Halfway along a drone's right control flap, this rib carries the flap's middle hinge and its servo. In mm, x is outward from the rib's middle plane, y aft, z up from the chord plane. The wing here has a 9% section, chord 357, nose at y = -112, with 0.8 skins. A 12 spar slides through at y = 20, z = 4. Four 5 thick webs cross at y = -50, 4, 54 and 124, lowered in from above, and leads pass at y = -23. The hinge lies at y = 200.6, z = 0, swept 2.5 degrees: a 3 rod in a bush 4.5 x 5. The servo, 35 x 30 x 10, is turned with the hinge: its output lies 9 outward along the hinge line and 105 square ahead of it, at x = 13.6, y = 96.1, z = -4.9. It comes out downward, with its 9 x 20 x 4 plug, behind a flush 52 x 56 x 1 cover. Lift is 30 N and the pushrod's peak 56 N. Needed: 60 a year.

Hinge and servo pull against each other with 56 N, so both belong in one piece, and the skins are spared that force. Sintered PA12 can join a thin rib, a servo frame and a hinge eye without a tool.

The rib has an I section 10 mm wide with a 1.2 mm web, thickened to 4 mm where the crossing webs weaken it. Each notch lies in a land of full width and opens at the top. The spar's hole is 12.3 mm, so it slides.

The hinge eye is 7 mm across and 5 mm wide. Round the bush it keeps 1.1 mm a side, and 56 N over 11 mm² is 5 MPa.

The servo's frame opens downward, with a trough above it for the plug, so both come out through the cover's opening. A rim round the cover lines the hole in the skin. The servo's bay is tilted 1.2 degrees, as the skin rises there; at 2.3, the front edge of rim and cover would stand up to 1.3 mm proud. Both lie within 0.25 mm of flush. This puts the output at z = -4.5, 0.4 mm above the brief's height: at -4.9, the 10 mm servo would hold the cover's edge up to 0.6 mm proud. The pushrod's length changes by only 0.02 mm, and the lead engineer is asked to take -4.5 into the brief. About 0.6 mm is left under the skins for an elastic adhesive.

CAD program (build123d, mm):

```python
"""Right servo rib. Here x runs from the drone's centre line, so the rib's middle plane lies at x = 700."""

import math
from functools import cache
from build123d import *

ROOT_LEAD, ROOT_TRAIL = -252, 214  # the edges, carried on to the centre line
LEAD_SWEEP, TRAIL_SWEEP = 11.3, 2.5
THICK, CAMBER, EDGE = 0.09, 0.015, 1.0  # reflexed section, and its added trailing edge
SKIN = 0.8
NOSE_TAPE = (9, 0.5)  # how far back the glass tape laps both skins inside the leading edge, and its thickness
BOND = 0.55  # adhesive between a skin's free side and a hard rib
RIB_WALL = 1.2
SPAR_Y = -85
SPAR_Z = 6
SPAR_D = 22
SPAR_END = 464
REAR_Y = 20
REAR_Z = 4
REAR_D = 12
WEBS, WEB_T = (-50, 4, 54, 124), 5  # y of the foam webs that keep the skins from buckling
RIB_NOSE = NOSE_TAPE[0] + 2
SERVO_RIB_W = 10
CONDUIT_Y, CONDUIT_Z, CONDUIT_W = -25, 5, 38  # the leads' way through the ribs
HARNESS_WAY = (41, 15)  # inboard of the boom, the way passes a plug's flange
HINGE_X = 700
ELEVON_CHORD = 44
KNUCKLE_D = 7
KNUCKLE_W = 5
BUSH_D = 4.5
HORN_X = 9
SERVO_Y, SERVO_Z, SERVO_TILT = -105, -4.5, 1.2  # the output shaft, from the hinge; height and tilt lay the cover flush with the lower skin
SERVO = (35, 30, 10)
SERVO_AT, SERVO_LUGS, LUG_T = (21.5, -7.5), ((21.5, -26), (21.5, 11)), 1.2
SERVO_PLUG, SERVO_PLUG_AT = (9, 20, 4), (31.5, -10)
COVER, COVER_AT, COVER_T, COVER_RIM = (52, 56), (18, -7.5), 1, 1.4
COVER_HOLES = [(COVER_AT[0] + i * 21.5, COVER_AT[1] + j * 23.5) for i in (-1, 1) for j in (-1, 1)]
BOOM_X = 390
PLAY = 0.15  # on each side, in the bonded seats of sintered pieces; a jig holds the parts while they cure
PILOT = 1.7  # for 2.2 thread-forming screws
CUT = Mode.SUBTRACT


def tan(degrees):
    return math.tan(math.radians(degrees))


def lead_y(x):
    return ROOT_LEAD + x * tan(LEAD_SWEEP)


def trail_y(x):
    return ROOT_TRAIL + x * tan(TRAIL_SWEEP)


def hinge_y(x):
    return trail_y(x) - ELEVON_CHORD


HINGE = Location((HINGE_X, hinge_y(HINGE_X), 0), (0, 0, TRAIL_SWEEP))
SERVO_BAY = HINGE * Location((HORN_X, SERVO_Y, SERVO_Z), (SERVO_TILT, 0, 0))


def foil_point(t, chord, thick, camber, edge, inset=0.0):
    """A point of a section: t runs from 1 (trailing edge, above) through 0 (nose) to -1 (below)."""
    def plain(t):
        s = t * t
        half = 5 * thick * chord * (0.2969 * abs(t) - 0.126 * s - 0.3516 * s**2 + 0.2843 * s**3 - 0.1015 * s**4) + edge * s / 2
        return Vector(s * chord, camber * chord * 9.5 * s * (1 - s) ** 3 + math.copysign(half, t))

    way = (plain(t + 1e-4) - plain(t - 1e-4)).normalized()
    return plain(t) + Vector(way.Y, -way.X) * inset


def rib_outline(x, inset, front, rear):
    """The wing's section between two values of y, in arcs."""
    chord = trail_y(x) - lead_y(x)
    first, last = (math.sqrt((y - lead_y(x)) / chord) for y in (front, rear))
    edges, ends = [], []
    for side in (1, -1):
        run = [foil_point(side * (first + (last - first) * k / 10), chord, THICK, CAMBER, EDGE, inset) + Vector(lead_y(x), 0) for k in range(11)]
        edges += [Edge.make_three_point_arc(*run[k:k + 3]) for k in range(0, 10, 2)]
        ends.append((run[0], run[-1]))
    return Face(Wire(edges + [Edge.make_line(a, b) for a, b in zip(*ends)]))


def wing_depth(x, y):
    """The heights of the lower and the upper skin's inner face."""
    chord = trail_y(x) - lead_y(x)
    return [foil_point(side * math.sqrt((y - lead_y(x)) / chord), chord, THICK, CAMBER, EDGE, SKIN).Y for side in (-1, 1)]


def spar_holes(x, play=PLAY):
    with BuildSketch() as s:
        with Locations((REAR_Y, REAR_Z)):
            Circle(REAR_D / 2 + play)
        if x < SPAR_END:
            with Locations((SPAR_Y, SPAR_Z)):
                Circle(SPAR_D / 2 + play)
    return s.sketch


def crossing(x, y):
    """The height at which a rib and a web are halved into each other."""
    return sum(wing_depth(x, y)) / 2


def rib_slots(x, play=0.05):
    """The notches for the webs, and the leads' way between the first two."""
    with BuildSketch() as s:
        with Locations(*[(y, crossing(x, y)) for y in WEBS]):
            Rectangle(WEB_T + 2 * play, 30, align=(Align.CENTER, Align.MIN))
        with Locations((CONDUIT_Y + 2, CONDUIT_Z)):
            if x < BOOM_X:
                RectangleRounded(*HARNESS_WAY, 2)
            else:
                SlotOverall(CONDUIT_W, 18 if x < SPAR_END else 13)
    return s.sketch


def i_beam(x, width, front, rear, wall=RIB_WALL):
    """A rib of I section, centred on x = 0."""
    with BuildPart() as p:
        extrude(Plane.YZ * rib_outline(x + width / 2, SKIN + BOND + 0.05, front, rear), amount=width / 2, both=True)
        pocket = rib_outline(x + width / 2, SKIN + BOND + wall, front + 2, rear - 2)
        for side in (1, -1):
            extrude(Plane.YZ.offset(side * wall / 2) * pocket, amount=width, dir=(side, 0, 0), mode=CUT)
    return p.part


@cache
def make_servo_rib():
    with BuildPart() as p:
        add(i_beam(HINGE_X, SERVO_RIB_W, lead_y(HINGE_X) + RIB_NOSE, hinge_y(HINGE_X) - 7).moved(Pos(HINGE_X, 0, 0)))
        extrude(Plane.YZ.offset(HINGE_X) * spar_holes(HINGE_X, 2), amount=6, both=True)
        # Its web is thicker between the foam webs, and each of their notches lies in a land of full width
        extrude(Plane.YZ.offset(HINGE_X) * rib_outline(HINGE_X, SKIN + BOND + 0.8, WEBS[0] - 8, WEBS[-1] + 8), amount=2, both=True)
        for y in WEBS:
            extrude(Plane.YZ.offset(HINGE_X) * rib_outline(HINGE_X, SKIN + BOND + 0.6, y - WEB_T, y + WEB_T), amount=SERVO_RIB_W / 2, both=True)
        with BuildSketch(Plane.YZ.offset(HINGE_X)):
            add(spar_holes(HINGE_X))
            add(rib_slots(HINGE_X, PLAY))
        extrude(amount=7, both=True, mode=CUT)
        # The elevon's middle knuckle
        with BuildSketch(Plane(HINGE * Plane.YZ.location)):
            Circle(KNUCKLE_D / 2)
            Rectangle(10, 3, align=(Align.MAX, Align.CENTER))
            Circle(BUSH_D / 2 + PLAY, mode=CUT)
        extrude(amount=KNUCKLE_W / 2, both=True)
        # Servo frame, with a rim round the cover
        floor = Plane(SERVO_BAY * Pos(0, 0, -SERVO[2] / 2))
        with BuildSketch(floor.offset(-COVER_T)):
            with Locations(COVER_AT):
                RectangleRounded(*(size + 2 * COVER_RIM for size in COVER), 3 + COVER_RIM)
        extrude(amount=COVER_T + 1.6)
        with BuildSketch(floor):
            with Locations(*COVER_HOLES):
                Circle(3)
            with Locations(SERVO_AT):
                Rectangle(SERVO[0] + 3, SERVO[1] + 3)
            with Locations(*SERVO_LUGS):
                Circle(4)
        extrude(amount=SERVO[2] + 1.2)
        # Trough for the servo's plug, above the servo
        with BuildSketch(floor.offset(SERVO[2])):
            with Locations(SERVO_PLUG_AT):
                Rectangle(SERVO_PLUG[0] + 0.4 + 2 * RIB_WALL, SERVO_PLUG[1] + 0.4 + 2 * RIB_WALL)
        extrude(amount=SERVO_PLUG[2] + 0.2 + RIB_WALL)
        with BuildSketch(floor.offset(1)):
            with Locations(*[(-4, y) for y in (SERVO_AT[1] - 14, SERVO_AT[1] + 17)]):
                Rectangle(20, 2)
        extrude(amount=SERVO[2] - 1)
        with BuildSketch(floor):
            with Locations(COVER_AT):
                RectangleRounded(COVER[0] + 0.4, COVER[1] + 0.4, 3.2)
        extrude(amount=-5, mode=CUT)
        with BuildSketch(floor):
            with Locations(SERVO_AT):
                Rectangle(SERVO[0] + 0.4, SERVO[1] + 0.4)
            Rectangle(9, 15)
        extrude(amount=SERVO[2], mode=CUT)
        with BuildSketch(floor):
            with Locations(*SERVO_LUGS):
                Circle(2.9)
            with Locations(SERVO_AT):
                Rectangle(5.8, SERVO_LUGS[1][1] - SERVO_LUGS[0][1])
        extrude(amount=(SERVO[2] + LUG_T) / 2, mode=CUT)
        with BuildSketch(floor):
            with Locations(*COVER_HOLES, *SERVO_LUGS):
                Circle(PILOT / 2)
        extrude(amount=SERVO[2] + 2, mode=CUT)
        with BuildSketch(floor.offset(SERVO[2])):
            with Locations(SERVO_PLUG_AT):
                Rectangle(SERVO_PLUG[0] + 0.4, SERVO_PLUG[1] + 0.4)
                Rectangle(5, SERVO_PLUG[1] + 14)
        extrude(amount=SERVO_PLUG[2] + 0.2, mode=CUT)
    return p.part


result = make_servo_rib()
```
